- Lower half of a holder for a drone's tilting camera and its servo. The upper half hangs on soft rubber mounts and sways by 1 mm.
- Datum: middle of the tilt axis; x right along it, y forward, z up; mm. The halves meet at z = 0.
- Camera trunnions: 4.6 in diameter on the right, 7.6 on the left. Shoulder of the right one at x = 18.1; a gear starts at x = 20.2, behind an 11 mm friction washer squeezed to 0.5.
- Servo: x 0.5 to 18.0, y −39 to −20, z ±4. Its shaft leaves to the right at y = −24; its lead leaves at x = 0.5, y = −29.8, and goes down with a 4 × 2.7 plug.
- Two 1.7 mm screws at x = −3, y = −35 and −24.5 go up into the upper half.
- A circuit board lies at z = −7.3 behind y = −35.5.
- A wall of the nose shell stands in front of the servo's box, at y = −18.3 level with the box's underside. Two screw posts, 4.1 in diameter, stand beside the box at x = ±22.5, y = −39.
- Load: camera and servo, under 20 g; servo torque 20 N mm rated, 50 at most. 50,000 a year.

Splitting the holder in the plane of both axes lets camera and servo be laid in from below and closed with two screws. Every half-bearing and pocket then also draws straight out of the mould. ABS is stiff enough for less than 20 g, and cheap.

Two arms, 1.6 mm thick, reach forward to the trunnions. Their half-bores allow 0.1 mm of play on the diameter. They end 5.5 mm in front of the axis, so the right arm backs nearly the whole friction washer.

The servo lies in a pocket with only 0.05 mm to spare at its floor, so it cannot rock when it reverses. The floor is 1.2 mm thick. That puts the underside at z = −5.2, 2.1 mm above the circuit board and clear of the 1 mm sway.

Straight sides would pass the screw posts at only 0.75 mm, and strike them in a full sway. So behind y = −35 each outer side is drawn in by 0.3 mm, which makes the gap 1.05 mm and leaves 1.3 mm of wall there. The upper half needs the same step, and its designer is asked for it.

The front face is only 0.55 mm from the nose shell's wall. The holder's own wall there is 1.1 mm thick and can't give up the difference, so the shell's designer is asked to move that wall 0.5 mm forward, to y = −17.8, which makes the gap 1.05 mm. Until it moves, the holder strikes it in a full sway.

The screw heads sink into the underside. A 4.4 × 7 mm opening at x = −9 passes the servo's plug, so servo and lead can be fitted complete.

The model, in CadQuery:

```python
"""Lower cradle. The brief's datum, the middle of the tilt axis, is at (0, 62, 29) here; the axes point the same way."""

import math
import cadquery as cq

WALL = 1.5
RIB_DRAFT = 0.6
CLEAR = 2
SINK = 4.2
CUP = 6.4
TILT_Y = 62
TILT_Z = 29
PIVOT_X = 14.9
AXLE_D = 4.6
AXLE_PLAY = 0.1
TUBE_D = 7.6
CRADLE_X, CRADLE_Y, CRADLE_H = (18.1, 19.7), (21.4, 43.2), 5.2
POST_Y, POST_ROOM = 27, 0.3  # behind this y the outer sides draw in, to sway clear of the screw posts
CRADLE_SCREWS = [(-3, 27), (-3, 37.5)]
SERVO_DROP = -9
MODULE = 0.6
TEETH = 40
DRAG_D = 11
SERVO_Y, SERVO, SERVO_LEAD_Y = TILT_Y - MODULE * TEETH, (17.5, 19, 8), 32.2


def lean(height, angle=RIB_DRAFT):
    """How far a drafted wall of that height leans."""
    return abs(height) * math.tan(math.radians(angle))


def rect(x0, x1, y0, y1, r=0):
    return [(x0, y0, r), (x1, y0, r), (x1, y1, r), (x0, y1, r)]


def outline(corners, inset, z):
    """The wire of a counterclockwise polygon (x, y, radius) with rounded corners, drawn in by inset."""
    points, bends = [cq.Vector(x, y, 0) for x, y, _ in corners], []
    for k, p in enumerate(points):
        a = (p - points[k - 1]).normalized()
        b = (points[(k + 1) % len(points)] - p).normalized()
        angle = math.atan2(a.cross(b).z, a.dot(b))
        p = p + cq.Vector(-a.y - b.y, a.x + b.x, 0) * (inset / (1 + a.dot(b)))
        if corners[k][2]:
            r = max(corners[k][2] - inset * math.copysign(1, angle), 0.3)
            run = r * math.tan(abs(angle) / 2)
            middle = p + (b - a).normalized() * (r / math.cos(angle / 2) - r)
            bends.append([p - a * run, middle, p + b * run])
        else:
            bends.append([p])

    start = bends[0][-1]
    sketch = cq.Workplane("XY", origin=(0, 0, z)).moveTo(start.x, start.y)
    for bend in bends[1:] + bends[:1]:
        sketch = sketch.lineTo(bend[0].x, bend[0].y)
        if len(bend) == 3:
            sketch = sketch.threePointArc(bend[1], bend[2])
    return sketch.close().val()


def taper(corners, *levels):
    """A drafted extrusion of a plan through levels (z, inset)."""
    return cq.Workplane(obj=cq.Solid.makeLoft([outline(corners, inset, z) for z, inset in levels], True))


def rib(corners, tip, root):
    """A rib or pocket that has its plan at the tip and widens to its root."""
    return taper(corners, (tip, 0), (root, -lean(root - tip)))


def boss(places, d, tip, root):
    """Round bosses or sinks that widen downwards from tip to root."""
    cone = cq.Solid.makeCone(d / 2 + lean(tip - root), d / 2, tip - root, cq.Vector(0, 0, root))
    return cq.Workplane("XY").pushPoints(places).eachpoint(cone)


def bore(y, d, x0, x1):
    """A round cutter along x, in the plane of both axes."""
    return cq.Workplane("YZ", origin=(x0, y, TILT_Z)).circle(d / 2).extrude(x1 - x0)


SERVO_X = (CRADLE_X[0] - 0.1 - SERVO[0], CRADLE_X[0] - 0.1)
SERVO_PLAN = rect(*SERVO_X, SERVO_Y + SERVO[2] / 2 - SERVO[1], SERVO_Y + SERVO[2] / 2)

# The lower half: a box for the servo and two arms for the trunnions, split in the plane of both axes.
(inner, outer), (rear, front), bottom = CRADLE_X, CRADLE_Y, TILT_Z - CRADLE_H
half = [
    (outer - POST_ROOM, rear, 1),
    (outer - POST_ROOM, POST_Y, 0),
    (outer, POST_Y + POST_ROOM, 0),
    (outer, TILT_Y + DRAG_D / 2, 0.5),
    (inner, TILT_Y + DRAG_D / 2, 0.5),
    (inner, front, 0.3),
]
plan = half + [(-x, y, r) for x, y, r in reversed(half)]
cradle = taper(plan, (TILT_Z, 0), (bottom, lean(CRADLE_H)))

# cradle rooms
floor = TILT_Z - SERVO[2] / 2
side_room = rect(-CRADLE_X[0] + 0.1, SERVO_X[0] - 1.3, SERVO_PLAN[0][1], SERVO_PLAN[2][1], 0.5)
cradle = (
    cradle
    .cut(taper(SERVO_PLAN, (floor, -0.05), (TILT_Z + 1, -0.11)))
    .cut(rib(side_room, floor, TILT_Z + 1))
    .cut(bore(TILT_Y, AXLE_D + AXLE_PLAY, PIVOT_X, 25))
    .cut(bore(TILT_Y, TUBE_D + AXLE_PLAY, -25, -PIVOT_X))
    .cut(bore(SERVO_Y, AXLE_D + 0.6, SERVO_X[1] - 1, 25))
    .cut(bore(SERVO_LEAD_Y, 3, SERVO_X[0] - 2, SERVO_X[0] + 1))
)

# screw bosses, each tied to the servo's wall by a rib
cradle = cradle.union(boss(CRADLE_SCREWS, CUP - 0.4, TILT_Z, bottom + 0.5))
for x, y in CRADLE_SCREWS:
    cradle = cradle.union(rib(rect(x, SERVO_X[0] - 0.4, y - 1.6, y + 1.6), TILT_Z, bottom + 0.5))

# cradle sinks and screw holes
cradle = cradle.cut(boss(CRADLE_SCREWS, SINK - 0.6, TILT_Z - WALL, bottom - 1))
cradle = cradle.cut(
    cq.Workplane("XY", origin=(0, 0, bottom)).pushPoints(CRADLE_SCREWS).circle(CLEAR / 2).extrude(CRADLE_H)
)

# passes the servo's plug
plug = (
    cq.Workplane("XY", origin=(SERVO_DROP, SERVO_LEAD_Y, bottom))
    .rect(4.4, 7)
    .extrude(CRADLE_H)
    .edges("|Z")
    .fillet(1)
)

result = cradle.cut(plug)
```
